Wipe-clean covering is needed for the seat pad of a highchair, 30,000 a year. The child's legs and food touch it at every meal, and parents take the pad off without tools.

Positions are measured back from the seat's front hinge. The pad lies on a flat deck between two side walls 300 mm apart, which rise up to 38 mm above the deck; the child's thighs should not rub on them. The backrest hinges 205 mm back, on rivets whose heads, 9 mm above the deck, leave 281 mm between them. Its padded wings reach forward over the sides of the pad, 39 mm above the deck at 112 mm back and higher further forward. Soft foam, 10 mm thick on the deck, goes inside from below.

Two things come up through the pad: a crotch post, 56 mm long and 50 mm wide with 22 mm corners, centred 38 mm back, and a doubled 25 mm strap, centred 112 mm back, from a slot 30 mm across the seat. The strap is sewn to the harness buckle above, and is held under the deck by a steel slide, 33 x 21.5 x 3.5 mm, which is turned on end and drawn up through the slot before the pad comes off. No opening round the strap may admit a finger (7 mm). A flap for the calves is sewn to the front edge.

Coated cloth, an imitation leather on a knitted backing, wipes clean and still stretches. It is 1 mm thick and is drawn over the padded form. The underside stays open for the foam.

The cover is 224 mm long and narrows from 297 mm at the front to 278 mm at the rear, so it drops between the walls and, at the rear, between the rivet heads. Over the foam it stands 11 mm high. Along the front part of each side it rises into a bolster 36 mm high and 26.5 mm wide. That pads the inside of the wall up to about its top, where the thighs lie. It ends 112 mm back, where its rounded top edge clears the backrest's wing by just under 5 mm.

The post's opening follows its outline with 0.2 mm all round, so the post locates the pad, and the pad lifts off over it once the soft bolsters are pressed in about 10 mm a side, clear of the wings. The strap's slot is 30 mm long but only 6 mm wide: room for two layers of webbing, or for the 3.5 mm steel slide on end, and too narrow for a finger. A seam groove crosses the seat 60 mm behind the hinge.

CAD program (FreeCAD, mm):

```python
"""Seat cover."""

import FreeCAD as App
import Part
from FreeCAD import Vector
from math import hypot

POST_U = -38
POST_LONG = 56
POST_WIDE = 50
CROTCH_U = -112
SLOT_LONG = 30
COVER_SLOT = 6
SKIN = 1
PAD_FOAM = 10
QUILT_R = 3
SEAT_SEAM = -60
SEAT_PLAN = [(-210, 139, 12), (14, 147, 12)]
BOLSTER, BOLSTER_HIGH = (-112, 12.6, 122, 148.5), 36


def seat_plan(inset=0):
    """The sharp corners of the seat's plan, set in all round by inset."""
    (u0, y0, _), (u1, y1, _) = SEAT_PLAN
    slope = (y1 - y0) / (u1 - u0)
    back = y0 + slope * inset - inset * hypot(1, slope)
    front = y1 - slope * inset - inset * hypot(1, slope)
    return [(u0 + inset, -back), (u1 - inset, -front), (u1 - inset, front), (u0 + inset, back)]


def round_corners(body, radius):
    """Fillet the upright edges of a sharp-cornered prism."""
    edges = [e for e in body.Edges if abs(e.tangentAt(e.FirstParameter).z) > 0.9]
    return body.makeFillet(radius, edges)


def round_top(body, radius):
    """Fillet the edges all round the flat top."""
    top = max(v.Z for v in body.Vertexes)
    edges = [e for e in body.Edges if all(v.Z > top - 1e-5 for v in e.Vertexes)]
    return body.makeFillet(radius, edges)


def cushion(inset=0):
    """The outside of the cover; set in by SKIN, the padded form that the cloth is drawn over."""
    high = PAD_FOAM + SKIN
    corners = [Vector(u, y, 0) for u, y in seat_plan(inset)]
    outline = Part.makePolygon(corners + corners[:1])
    form = Part.Face(outline).extrude(Vector(0, 0, high - inset))
    form = round_corners(form, SEAT_PLAN[0][2] - inset)
    form = round_top(form, high - SKIN - inset)
    seam = Part.makeCylinder(
        QUILT_R + inset, 300, Vector(SEAT_SEAM, -150, high + QUILT_R / 2), Vector(0, 1, 0)
    )
    form = form.cut(seam)

    u0, u1, y0, y1 = BOLSTER
    bolster = Part.makeBox(
        u1 - u0 - 2 * inset,
        y1 - y0 - 2 * inset,
        BOLSTER_HIGH - inset,
        Vector(u0 + inset, y0 + inset, 0),
    )
    bolster = round_corners(bolster, 12 - inset)
    bolster = round_top(bolster, 10 - inset)
    other = bolster.mirror(Vector(0, 0, 0), Vector(0, 1, 0))
    form = form.fuse(bolster).fuse(other).removeSplitter()

    grown = 0.2 + inset
    post = Part.makeBox(
        POST_LONG + 2 * grown,
        POST_WIDE + 2 * grown,
        20,
        Vector(POST_U - POST_LONG / 2 - grown, -POST_WIDE / 2 - grown, 0),
    )
    post = round_corners(post, 22 + grown)

    r = COVER_SLOT / 2 + inset
    end = (SLOT_LONG - COVER_SLOT) / 2
    a = Vector(CROTCH_U + r, -end, 0)
    b = Vector(CROTCH_U + r, end, 0)
    c = Vector(CROTCH_U - r, end, 0)
    d = Vector(CROTCH_U - r, -end, 0)
    slot = Part.Wire([
        Part.LineSegment(a, b).toShape(),
        Part.Arc(b, Vector(CROTCH_U, end + r, 0), c).toShape(),
        Part.LineSegment(c, d).toShape(),
        Part.Arc(d, Vector(CROTCH_U, -end - r, 0), a).toShape(),
    ])
    crotch = Part.Face(slot).extrude(Vector(0, 0, 20))
    return form.cut(post).cut(crotch).removeSplitter()


result = cushion().cut(cushion(SKIN)).removeSplitter()
Part.show(result)
```
